A drone's satellite antenna, 30 mm square and 20 g, has to sit high under the dome, over a stack of circuit boards. Design its support, with heights from the floor: it stands on four posts at (±34.9, ±7) mm, 92.5 mm high, that take 1.6 mm screws, and spans a board that reaches 26.2 mm from the centre at 104 mm. It carries a thin metal plate about 49 mm across, located by two 2 mm holes at (15.9, -15.9) and (-15.9, 15.9); under that a receiver board with its top at 118.5 mm and 1.6 mm screws 18.4 mm out on the axes; and two stick-on film antennas of 20 x 12 mm. The dome leaves 27 mm to each side at 124 mm, a driver must reach screws at x = ±35.2 mm from above, and 20,000 a year are needed.

Antennas rule out metal, and the loads are a few tens of grams, so this is a light bridge in PC-ABS with a 1.2 mm deck and 1.5 mm legs.

Two sloping legs, about 18 mm wide, rise from the posts to an octagonal deck at 123.2 mm. They pass outside the board below, and their outer faces are large enough for the film antennas. The slope also gives the mould its draft: everything under deck and legs draws downward.

Four bosses hang 3.5 mm under the deck and put the receiver board at its height. Their screw holes run right through the deck, so the core pins are supported at both ends. Two tapered pins on top, 1.6 mm at the tip, locate the plate.

The feet are 1.4 mm thick. A slot in each lets the driver through to the screws beneath.

CAD program (build123d, mm):

```python
"""Antenna carrier."""

from functools import cache
from math import radians, sqrt, tan
from build123d import *

ARM_TURNS = (225, 315, 45, 135)
DRAFT = 0.6
TINY, SMALL, LARGE = 1.2, 1.6, 2  # thread-forming screws
PILOT = {TINY: 1, SMALL: 1.3, LARGE: 1.6}
CLEAR = {TINY: 1.5, SMALL: 1.9, LARGE: 2.4}
HEAD_ROOM = {SMALL: 3.4, LARGE: 4.2}
BOSS = {SMALL: 3.6, LARGE: 4.4}
WAIST_TOP = 92.5
POST_AT = 34.9
POST_SIDE = 7
STRUT_SCREW_X = 35.2
RECEIVER_BOARD = (20, 22, 117.3, 1.2)
RECEIVER_SCREW_AT = 18.4
DECK, DECK_LOW, DECK_WALL = (23.5, 25, 4), 122, 1.2
LEG_FOOT, LEG_WIDE, FOOT_END, FOOT = 31.2, 18.5, 37.2, 1.4
GROUND_PIN = 1.6
UP = (Align.CENTER, Align.CENTER, Align.MIN)


def slope(angle):
    return tan(radians(angle))


def level(z):
    return Plane.XY.offset(z)


def octagon_corners(half, diag):
    side = diag * sqrt(2) - half
    return [(half, -side), (half, side), (side, half), (-side, half), (-half, side), (-half, -side), (-side, -half), (side, -half)]


def octagon(half, diag, corner):
    with BuildSketch() as outline:
        Polygon(*octagon_corners(half, diag), align=None)
        fillet(outline.vertices(), corner)
    return outline.sketch


def rounded(width, length, corner):
    with BuildSketch() as outline:
        RectangleRounded(width, length, corner)
    return outline.sketch


def bent(points):
    """A flat figure through (x, y) corners and (x, y, radius) bends."""
    with BuildSketch() as outline:
        with BuildLine():
            Polyline(*[p[:2] for p in points], close=True)
        make_face()
        for x, y, radius in (p for p in points if len(p) == 3):
            fillet(outline.vertices().sort_by_distance((x, y, 0))[0], radius)
    face = outline.sketch.face()
    return face if face.normal_at().Z > 0 else -face


def lofted(*rows):
    """A solid with straight flanks through (z, outline) rows."""
    return Solid.make_loft([outline.face().outer_wire().moved(Location((0, 0, z))) for z, outline in rows], ruled=True)


def across(outline, half=60):
    """An (x, z) outline drawn out to both sides of the XZ plane."""
    return Solid.extrude(Plane.XZ.offset(-half) * outline.face(), (0, -2 * half, 0))


def pin(d, foot, tip, angle=DRAFT, mode=Mode.ADD):
    """A drafted round boss or core pin at the current places: d across at z = tip, thicker toward z = foot."""
    big = d / 2 + abs(tip - foot) * slope(angle)
    with Locations((0, 0, min(foot, tip))):
        Cone(*((big, d / 2) if tip > foot else (d / 2, big)), abs(tip - foot), align=UP, mode=mode)


def rod(d, low, high, mode=Mode.ADD):
    with Locations((0, 0, low)):
        Cylinder(d / 2, high - low, align=UP, mode=mode)


def blade(width, length, foot, tip, angle=DRAFT, corner=0.3):
    """A drafted rib or slot about the z axis: width by length at z = tip, larger toward z = foot."""
    more = abs(tip - foot) * slope(angle)
    return lofted(*sorted([(foot, rounded(width + 2 * more, length + 2 * more, corner + more)), (tip, rounded(width, length, corner))], key=lambda row: row[0]))


def diagonal(radius, side=0.0):
    """Four places, one on each diagonal."""
    return [Rot(0, 0, turn) * Pos(radius, side) for turn in ARM_TURNS]


DOME_POSTS = [(x, y) for y in (-POST_AT, POST_AT) for x in (-POST_SIDE, POST_SIDE)]
CARRIER_POSTS = [(y, x) for x, y in DOME_POSTS]
DECK_TOP = DECK_LOW + DECK_WALL
GROUND_PINS = diagonal(DECK[1] - 2.5)[1::2]
RECEIVER_TOP = RECEIVER_BOARD[2] + RECEIVER_BOARD[3]


def carrier_side(inset=0.0):
    """The carrier from the front, filled down to its feet: its outside, or with an inset its inside."""
    half = [(DECK[0] - inset, DECK_TOP - inset), (LEG_FOOT - inset, WAIST_TOP + FOOT - 1.15 * inset), (FOOT_END + 20 * inset, WAIST_TOP + FOOT - 1.15 * inset), (FOOT_END + 20 * inset, WAIST_TOP - 1 - 30 * inset)]
    return bent(half + [(-x, z) for x, z in reversed(half)])


@cache
def make_antenna_carrier():
    """A bridge over the board stack."""
    with BuildPart() as carrier:
        add(across(carrier_side()))
        add(blade(2 * FOOT_END + 2, LEG_WIDE - 0.6, WAIST_TOP, DECK_TOP), mode=Mode.INTERSECT)
        add(across(carrier_side(DECK_WALL)), mode=Mode.SUBTRACT)
        extrude(level(DECK_LOW) * octagon(DECK[0] - 0.3, *DECK[1:]), amount=DECK_WALL)
        with PolarLocations(RECEIVER_SCREW_AT, 4):
            pin(BOSS[SMALL], DECK_LOW, RECEIVER_TOP)
            rod(PILOT[SMALL], RECEIVER_TOP, DECK_TOP, Mode.SUBTRACT)
        with Locations(*GROUND_PINS):  # pins for the ground plane
            pin(GROUND_PIN, DECK_TOP, DECK_TOP + 1.2, 6)
        with Locations(*CARRIER_POSTS):
            rod(CLEAR[SMALL], WAIST_TOP, WAIST_TOP + FOOT, Mode.SUBTRACT)
        with BuildSketch(level(WAIST_TOP)):  # lets a driver reach the screws beneath the feet
            with PolarLocations(STRUT_SCREW_X + 2, 2):
                SlotCenterToCenter(4, HEAD_ROOM[SMALL])
        extrude(amount=FOOT, mode=Mode.SUBTRACT)
    return carrier.part


result = make_antenna_carrier()
```
